- Closes the inner end of a small brushless motor, and carries its rear bearing and driver board.
- Datum: motor axis and the face that meets the motor case, z = 0, positive into the motor.
- Motor case: bore 40.02 mm, outside 44 mm. At z = 3 it has radial holes for M2 screws at 0, 130 and 230°, and for M2.5 chassis screws at 80, 180 and 280°.
- Bearing: 10 x 19 x 5 mm, from z = 0.8, with a 1 mm high wave washer behind it that presses with 25 N.
- Shaft: 10 mm, ending in a magnet at z = -2.
- Driver board: 43.6 mm disc, its face at z = -4.8, with 2.2 mm holes on a 19.3 mm radius at 30, 155 and 300°. Its encoder chip, 1 mm high, faces the magnet.
- Windings begin at z = 7.1. Five motor leads and cooling air must pass.
- Chassis: its 44.1 mm bore wraps the motor case and this part's rim, and is open only from 316 to 44°.
- Load: 7 N m through the chassis joint, 106 N a screw.
- 4,000 a year.

The bearing has to share the case's axis, so the 39.97 mm spigot and the 19.02 mm bearing pocket are turned in one chucking, in 6061-T6. The spigot is 6 mm long and surrounds the bearing instead of standing behind it, which keeps the motor short.

The web between pocket and spigot is over 10 mm wide, enough for radial threads: 5.3 mm deep for the M2.5 chassis screws and 4.2 mm for the M2 ones. The chassis screws pass the motor case and clamp it against this solid metal.

A 15.2 mm opening behind the washer lets the shaft's end through. The board stands on a rim 3.8 mm high. This leaves 2.8 mm from board to magnet, or 1.8 mm over the encoder chip, and room for solder joints.

Six 5.5 mm holes on a 14.2 mm radius pass between the threads, two for the leads and four for air. They leave about 1.9 mm of wall round the bearing.

The board lies on the rim, and on an unbroken one it would shut off the four air holes, so that no cooling air passed. The rim therefore has a gap over its full 3.8 mm height from 320 to 15°, which lies between two board screws and where the chassis is open. At its narrowest the gap is 16 mm wide.

CAD program (CadQuery, mm):

```python
"""End shield. The brief's z = 0 is z = 31.5 here."""

import math
import cadquery as cq

CASE_D = 44
CASE_BORE = 40
SHIELD_Z = (26.7, 30.5, 31.5, 37.5)  # board seat, web, flange, spigot's end
ROTOR_BEARING = (10, 19, 5)
REAR_BEARING_Z = 32.3
SHIELD_SCREWS, CRADLE_SCREWS, SHIELD_SCREW_Z = (0, 130, 230), (80, 180, 280), 34.5
DRIVER_SCREWS, DRIVER_SCREW_R = (30, 155, 300), 19.3
LEAD_HOLE = (14.2, (45, 105, 155, 205, 255, 315), 5.5)  # radius, angles, diameter; four for air, two for leads
RIM_GAP = (320, 15)  # from and to, between two board screws: the air's way past the driver board
TAP_DRILL = {2: 1.6, 2.5: 2.05, 3: 2.5, 4: 3.3}
TAPS = {"main board": (4.5, 6), "chassis": (8, 9.5), "hub": (8, 10), "cap": (5.5, 6.5), "case": (5, 6.5), "cradle": (5.3, 6.8), "shield": (4.2, 5.5), "driver": (3.1, 3.8), "knob": (7, 9)}  # depths of thread and core hole


def sin(degrees):
    return math.sin(math.radians(degrees))


def cos(degrees):
    return math.cos(math.radians(degrees))


def polar(radius, angle):
    return radius * cos(angle), radius * sin(angle)


def radial(angle, radius, z):
    """A plane on a round wall, looking outward."""
    return cq.Plane(origin=(*polar(radius, angle), z), xDir=(0, 0, 1), normal=(cos(angle), sin(angle), 0))


def turned(points):
    """A solid of revolution about z from its half section (radius, z)."""
    return cq.Workplane("XZ").polyline(points).close().revolve(360, (0, 0, 0), (0, 1, 0))


def tapped(plane, d, thread, depth):
    """A tapped hole below the plane: the thread at its major diameter, then the core hole."""
    core = TAP_DRILL[d] / 2
    hole = turned([(0, 1), (d / 2, 1), (d / 2, -thread), (core, -thread), (core, -depth), (0, -depth - 0.6 * core)])
    return cq.Workplane(obj=hole.val().moved(plane.location))


POCKET, LIP = ROTOR_BEARING[1] / 2, 7.6
SPIGOT = CASE_BORE / 2 - 0.015
WAVE_H = 1  # the wave washer's room
SHIELD_OUTSIDE = [(CASE_D / 2 - 0.4, SHIELD_Z[0]), (CASE_D / 2, SHIELD_Z[0] + 0.4), (CASE_D / 2, SHIELD_Z[2]), (SPIGOT, SHIELD_Z[2]), (SPIGOT, SHIELD_Z[3] - 0.4), (SPIGOT - 0.4, SHIELD_Z[3])]
SHIELD_POCKET = [(POCKET + 0.3, SHIELD_Z[3]), (POCKET + 0.01, SHIELD_Z[3] - 0.3), (POCKET + 0.01, REAR_BEARING_Z - WAVE_H), (LIP, REAR_BEARING_Z - WAVE_H)]
SHIELD_RECESS = [(LIP, SHIELD_Z[1]), (17.4, SHIELD_Z[1]), (17.4, SHIELD_Z[0])]
DRIVER_HOLES = [polar(DRIVER_SCREW_R, a) for a in DRIVER_SCREWS]
SHIELD_VENTS = [polar(LEAD_HOLE[0], a) for a in LEAD_HOLE[1]]

shield = turned(SHIELD_OUTSIDE + SHIELD_POCKET + SHIELD_RECESS)
for a in CRADLE_SCREWS:
    shield = shield.cut(tapped(radial(a, SPIGOT, SHIELD_SCREW_Z), 2.5, *TAPS["cradle"]))
for a in SHIELD_SCREWS:
    shield = shield.cut(tapped(radial(a, SPIGOT, SHIELD_SCREW_Z), 2, *TAPS["shield"]))
for x, y in DRIVER_HOLES:
    seat = cq.Plane(origin=(x, y, SHIELD_Z[0]), xDir=(1, 0, 0), normal=(0, 0, -1))
    shield = shield.cut(tapped(seat, 2, *TAPS["driver"]))
shield = shield.cut(cq.Workplane("XY").pushPoints(SHIELD_VENTS).circle(LEAD_HOLE[2] / 2).extrude(50, both=True))
shield = shield.cut(
    cq.Workplane("XY", origin=(0, 0, SHIELD_Z[1]))
    .polyline([(0, 0), *[polar(CASE_D, a) for a in RIM_GAP]])
    .close()
    .extrude(-10)
)

result = shield
```
